- Gear case of a two-finger gripper, carried by a turning wrist spindle. On the roll axis z runs forward, x up.
- Spindle: 35 mm outside, 27 mm bore, ends at z = 72; four M4 threads around it at z = 60.
- Motor: 26 mm across, reaching back into the spindle. Face at z = 100, pilot 14 mm, four M3 on a 20 mm circle.
- A 3 mm cross pin at z = 112.5 joins its shaft to a 14 mm lead screw, and is fitted from above.
- Behind the screw lies a bronze thrust washer, 8.2 x 14 x 2 mm, at z = 105 to 107.
- Rack on the screw: 32 wide, 20 high, sweeping z = 116 to 152.
- Pinions: 33 mm over tips, at y = ±29.5, z = 134. Lower journals 10 x 10 mm, from x = -10 down; upper ones in a lid, x = 18 to 28.
- Front cap at z = 164, spigot 27 x 3 mm.
- Peaks: 3.9 kN screw thrust, on the cap as the fingers grip and on the washer when they are driven open to their stop; 1.9 kN at each pinion.
- Sand, rain. 100 a year.

Motor, screw and both pinions must keep their places to each other, so one block of 6061 holds them all. It is milled from both ends and from above, and drilled all round the neck.

A 27 mm bore enters from each end and leaves a 5 mm wall at z = 100 to 105, which carries the motor and takes the screw's backward thrust. Under the washer the motor's pilot hole leaves 2.5 mm of it, which bears about 35 MPa in shear and 100 MPa in bending at 3.9 kN; 6061-T6 yields at 240 MPa. The 50 mm round neck slides over the spindle for 27 mm and is held by four sunk M4 screws.

From above, a round-ended pocket of 94 x 38 mm takes rack and pinions. Its floor has two blind reamed holes for the journals, so no sand comes in from below. The lower journal takes 23/38 of the tooth load: about 1.2 kN on 10 x 10 mm, or 12 MPa. The case is anodised and greased, and the journals turn slowly, so it has no bushes there.

Four M4 threads hold the cap, with about 1 kN each at peak. A 6 mm hole lets the cross pin in. The lower edges are bevelled 16 mm.

The model, in OpenSCAD:

```openscad
// Palm. The gripper's gear case, with the neck that holds its motor.

$fn = 96;
eps = 0.01;

PITCH_4 = 0.7;  // ISO coarse
CORE_4 = 3.3;
CLEAR_3 = 3.4;
CLEAR_4 = 4.5;
CLEAR_8 = 9;
END_PLAY = 0.1;  // between the pocket's floor and the rack
LEAD = 0.5;  // lead-in chamfer
FORE_D = 50;
SPINDLE_END = 72;
NECK_SCREW_Z = 60;
MOTOR_PILOT = 14;
MOTOR_BOLT_R = 10;
MOTOR_PHASE = 45;
NECK_Z = 45;
PALM_Z = 94;
PALM_END = 164;
PALM_W = 100;
PALM_LOW = -28;
PALM_TOP = 18;
PALM_BEVEL = 16;
GRIP_MOTOR_Z = 100;
GRIP_WALL = 5;
GRIP_PIN_Z = 112.5;
FINGER_Z = 134;
GRIP_BORE = 27;
PALM_ROOM = [94, 38];
PALM_ROOM_Z = 133;
GRIP_M = 1.5;
FINGER_TEETH = 20;
RACK_H = 20;
RACK_PITCH_Y = 14.5;
FINGER_Y = RACK_PITCH_Y + GRIP_M * FINGER_TEETH / 2;
PALM_FLOOR = -RACK_H / 2 - END_PLAY;
PALM_BOLTS = [for (y = [-42, 42], z = [104, 158]) [y, z]];
NOSE_BOLTS = [for (x = [-10, 10], y = [-16.5, 16.5]) [x, y]];
X = [1, 0, 0];
Z = [0, 0, 1];

// Points on a bolt circle.
function ring_of(radius, count, phase = 0) =
    [for (k = [0 : count - 1])
        let (a = phase + 360 * k / count)
        [radius * cos(a), radius * sin(a)]];

// Stands its children at the point, with their z along out.
module facing(point, out) {
    translate(point)
        rotate([0, acos(out[2]), atan2(out[1], out[0])])
            children();
}

// Cutters for holes, with a lead-in chamfer if asked.
module drill(points, way, d, depth, lead = 0) {
    for (point = points)
        facing(point, way)
            translate([0, 0, -eps]) {
                cylinder(d = d, h = depth + eps);
                if (lead > 0)
                    cylinder(r1 = d / 2 + lead + eps, r2 = d / 2, h = lead + eps);
            }
}

// Blind M4 tapped holes, drilled two pitches deeper than the thread.
module tap_m4(points, way, depth) {
    drill(points, way, 4, depth);
    drill(points, way, CORE_4, depth + 2 * PITCH_4);
}

// Blind reamed holes with a lead-in, a little deeper than the fit.
module ream(points, way, d, depth) {
    drill(points, way, d, depth + 1, LEAD);
}

module outline() {
    polygon([
        [PALM_LOW, -PALM_W / 2 + PALM_BEVEL],
        [PALM_LOW + PALM_BEVEL, -PALM_W / 2],
        [PALM_TOP, -PALM_W / 2],
        [PALM_TOP, PALM_W / 2],
        [PALM_LOW + PALM_BEVEL, PALM_W / 2],
        [PALM_LOW, PALM_W / 2 - PALM_BEVEL]
    ]);
}

module slot(size) {
    hull()
        for (s = [-1, 1])
            translate([s * (size[0] - size[1]) / 2, 0])
                circle(d = size[1]);
}

module palm() {
    difference() {
        union() {
            translate([0, 0, PALM_Z])
                linear_extrude(height = PALM_END - PALM_Z)
                    outline();
            translate([0, 0, NECK_Z])
                cylinder(d = FORE_D, h = PALM_Z - NECK_Z);
        }

        drill([[0, 0, NECK_Z]], Z, 35, SPINDLE_END - NECK_Z, LEAD);
        drill([[0, 0, NECK_Z]], Z, GRIP_BORE, GRIP_MOTOR_Z - NECK_Z);
        drill([[0, 0, PALM_END]], -Z, GRIP_BORE, PALM_END - GRIP_MOTOR_Z - GRIP_WALL, LEAD);
        drill([[0, 0, GRIP_MOTOR_Z]], Z, MOTOR_PILOT, GRIP_WALL / 2);
        drill([[0, 0, GRIP_MOTOR_Z]], Z, CLEAR_8, GRIP_WALL + eps);
        drill([for (p = ring_of(MOTOR_BOLT_R, 4, MOTOR_PHASE)) [p[0], p[1], GRIP_MOTOR_Z]],
              Z, CLEAR_3, GRIP_WALL + eps);

        // room for the rack and both finger gears
        translate([PALM_FLOOR, 0, PALM_ROOM_Z])
            rotate([90, 0, 90])
                linear_extrude(height = PALM_W)
                    slot(PALM_ROOM);

        ream([for (s = [-1, 1]) [PALM_FLOOR, s * FINGER_Y, FINGER_Z]], -X, 10, 11);
        drill([[PALM_TOP, 0, GRIP_PIN_Z]], -X, 6, PALM_TOP);  // way in for the screw's cross pin
        tap_m4([for (p = PALM_BOLTS) [PALM_TOP, p[0], p[1]]], -X, 9);
        tap_m4([for (p = NOSE_BOLTS) [p[0], p[1], PALM_END]], -Z, 7.2);

        // neck screws, with their heads sunk
        for (a = [0 : 90 : 270])
            rotate([0, 0, a]) {
                drill([[0, 0, NECK_SCREW_Z]], X, CLEAR_4, FORE_D / 2);
                facing([21.5, 0, NECK_SCREW_Z], X)
                    cylinder(d = 8, h = 4);
            }
    }
}

palm();
```
